At the top of a robot's lifting head, this piece holds the upper end of a ball screw. Datum: screw axis, b behind it, z up from the back plate's top edge; mm.
- Back plate below, b46–58: M5 x±12, b52; 4 mm dowels x±19, b53, standing up 4.
- Two angular-contact bearings 10×26×8, stacked from z3 and fitted from above. A 12 mm screw passes below them.
- Retaining cap over z21: spigot 2 mm into the bore, flange 40 across, M3 at x±11.5, b±11.5.
- Motor plate on z21: M4 x±23, b31/49.
- Buffer below: M4 x23.5, b20.5.
- Spring posts: M4, seated on x±30, b4, z10; 19 N each plus initial tension, pulling down.
- Sheet cover: inside x±45.3 and 24.8 ahead of the axis.
- Screw thrust: 254 N, up or down.

One per robot, 300 robots a year.

Thrust acts 52 mm ahead of the two M5 screws, so the housing is a cantilever. When the screw pulls up, the block pivots on the plate's rear edge, 6 mm behind the screws: 254 x 58/6 = 2.5 kN, or about 1.2 kN a screw. M5 carries that. A solid block 21 mm high keeps the bearing seat stiff.

It is milled from 6061-T6 plate, with its threads in the sides and underside cut in a jig. The 26 mm seat is bored from above and is 18 mm deep. The bearings fill 16 mm, and the cap's spigot takes the last 2 mm and clamps the outer rings. Below them, a 3 mm lip with a 22 mm bore carries the rings and clears the screw.

The outline is 60 x 78 mm. It gives the spring posts their faces and stops 4.8 mm short of the cover's front. A dowel hole and a slot place the screw in line with its guide.

CAD program (CadQuery, mm):

```python
"""Bearing housing. Holds the screw's two 7000 bearings, the motor base and the springs.

The screw's axis stands at x = 0, y = -64, and the back plate's top edge at z = 592: the brief's b is y + 64, and its z is z - 592.
"""

import cadquery as cq

UP = (0, 0, 1)
DOWN = (0, 0, -1)
RIGHT = (1, 0, 0)
BACK = (0, 1, 0)
SIDES = (-1, 1)
PITCH = {3: 0.5, 4: 0.7, 5: 0.8, 6: 1.0}
CLEAR = {3: 3.4, 4: 4.5, 5: 5.5, 6: 6.6}
COUNTERBORE = {3: 6.5, 4: 8, 5: 10}
SINK = {3: 3.4, 4: 4.4, 5: 5.5}
LEAD_IN = 0.5
DOWEL = {4: (10, 6), 6: (16, 10)}  # ISO 2338: length, and how much of it is pressed in
DOWEL_FIT, DOWEL_SLOT = 0.02, 1  # tight in its seat and free in its hole; the second of a pair goes into a slot
PLATE_T = 12
PLATE_FRONT = -18
PLATE_TOP = 592
PLATE_MIDDLE = PLATE_FRONT + PLATE_T / 2
SCREW_Y = -64
HOUSING_W, HOUSING_H, HOUSING_FRONT, HOUSING_LIP = 60, 21, -84, 3
HOUSING_TOP = PLATE_TOP + HOUSING_H
HOUSING_SCREWS = [(s * 12, PLATE_MIDDLE) for s in SIDES]
HOUSING_DOWELS = [(s * 19, PLATE_MIDDLE + 1) for s in SIDES]
BEARING_CAP_SCREWS = [(a * 11.5, b * 11.5) for a in SIDES for b in SIDES]
Z_BUMPER = (23.5, -43.5)  # x and y of the buffer under the housing
MOTOR_BASE_SCREWS = [(s * 23, y) for y in (-33, -15) for s in SIDES]
SPRING_Y = -60
SPRING_POSTS_Z = (380, 602)


def at(part, point, way=UP):
    """A workplane on the part whose z axis points along way."""
    plane = cq.Plane(origin=point, xDir=BACK if abs(way[0]) > 0.9 else RIGHT, normal=way)
    return part.copyWorkplane(cq.Workplane(plane))


def tapped(places, m, depth):
    """Blind threads, drilled three pitches deeper."""
    return places.cboreHole(m - PITCH[m], m, depth, depth + 3 * PITCH[m])


def dowel_depth(d):
    return DOWEL[d][0] - DOWEL[d][1] + 0.5


def dowel_holes(part, hole, slot, way, d):
    """A reamed blind hole, and a slot for the second dowel of the pair."""
    fit, depth = d + DOWEL_FIT, dowel_depth(d)
    part = at(part, hole, way).cskHole(fit, fit + 0.6 - DOWEL_FIT + DOWEL_FIT, 90, depth)
    return at(part, slot, way).slot2D(fit + DOWEL_SLOT, fit).cutBlind(-depth)


HOUSING_PAIR = (*[(*p, PLATE_TOP) for p in HOUSING_DOWELS], DOWN, 4)

housing = (
    cq.Workplane("XY", origin=(0, HOUSING_FRONT, PLATE_TOP))
    .box(HOUSING_W, PLATE_FRONT + PLATE_T - HOUSING_FRONT, HOUSING_H, centered=(True, False, False))
    .edges("|Z")
    .fillet(3)
)

# A seat with its lead-in.
housing = at(housing, (0, SCREW_Y, HOUSING_TOP)).cskHole(26, 26 + 2 * LEAD_IN, 90, HOUSING_H - HOUSING_LIP)
housing = at(housing, (0, SCREW_Y, HOUSING_TOP)).hole(22)

housing = (
    at(housing, (0, 0, HOUSING_TOP))
    .pushPoints(HOUSING_SCREWS)
    .cboreHole(CLEAR[5], COUNTERBORE[5], SINK[5])
)
housing = tapped(at(housing, (0, SCREW_Y, HOUSING_TOP)).pushPoints(BEARING_CAP_SCREWS), 3, 7)
housing = tapped(at(housing, (0, 0, HOUSING_TOP)).pushPoints(MOTOR_BASE_SCREWS), 4, 11)
housing = tapped(at(housing, (*Z_BUMPER, PLATE_TOP), DOWN), 4, 8)
housing = dowel_holes(housing, *HOUSING_PAIR)
for s in SIDES:
    housing = tapped(at(housing, (s * HOUSING_W / 2, SPRING_Y, SPRING_POSTS_Z[1]), (s, 0, 0)), 4, 7)

result = housing
```
